A small plastic idler wheel passes the spool's motion on to the screw that lays a winch's line evenly. It needs something to turn on.

Take the outer face of the winch's side plate as zero:
- The plate is aluminium, 6 mm thick, with a 3.00 mm hole right through.
- The wheel has a 4.00 mm bore and is 4.2 mm wide. It meshes with two cogs on opposite sides, both lying from 0.5 to 5.5 mm.
- A cap's inside lies at 6.3 mm over the wheel's outer edge, and at 17 mm over its centre.
- Each mesh pushes with up to 15 N, both the same way, so the pin bears 30 N.
- The wheel must not come off or rub on the cap.
- Forty are needed a year; the air under the cap can be damp.

One turned pin does three jobs: it fixes itself in the plate, carries the wheel and keeps it on. A screw, sleeve and washer would be three pieces. Stainless 303 turns well and does not rust under the plastic wheel.

The foot is 3.03 mm and is pressed 5 mm into the 3.00 mm hole, so it stays 1 mm short of the plate's far face. The journal is 3.94 mm, which gives the wheel 0.06 mm of running play. Its step sits on the plate and sets the height.

The journal is 4.7 mm long for a 4.2 mm wheel, so the wheel floats by 0.5 mm. A head 6 mm across and 1 mm thick stops it 1.6 mm short of the cap.

The weakest section is the foot at the plate's face: 30 N × 2.4 mm / 2.7 mm³ = 27 MPa.

The part in CadQuery (millimetres):

```python
"""Idler pin."""

import cadquery as cq

INNER, PLATE_T = 17, 6  # half the room between the plates
OUTER = INNER + PLATE_T
COG_W = 5
COG_BORE = 4
COG_Z = OUTER + 0.5
IDLER_PIN_D = 3
EDGE = 0.3
PRESS = 0.03

IDLER_PIN_TOP = COG_Z + COG_W + 0.2 - OUTER


def make_idler_pin():
    return (
        cq.Workplane("XY", origin=(0, 0, -PLATE_T + 1))
        .circle((IDLER_PIN_D + PRESS) / 2)
        .extrude(PLATE_T - 1)
        .faces("<Z")
        .edges()
        .chamfer(EDGE)
        .faces(">Z")
        .workplane()
        .circle((COG_BORE - 0.06) / 2)
        .extrude(IDLER_PIN_TOP - 1)
        .faces(">Z")
        .workplane()
        .circle((COG_BORE + 2) / 2)
        .extrude(1)
        .faces(">Z")
        .edges()
        .chamfer(EDGE)
    )


result = make_idler_pin()
```
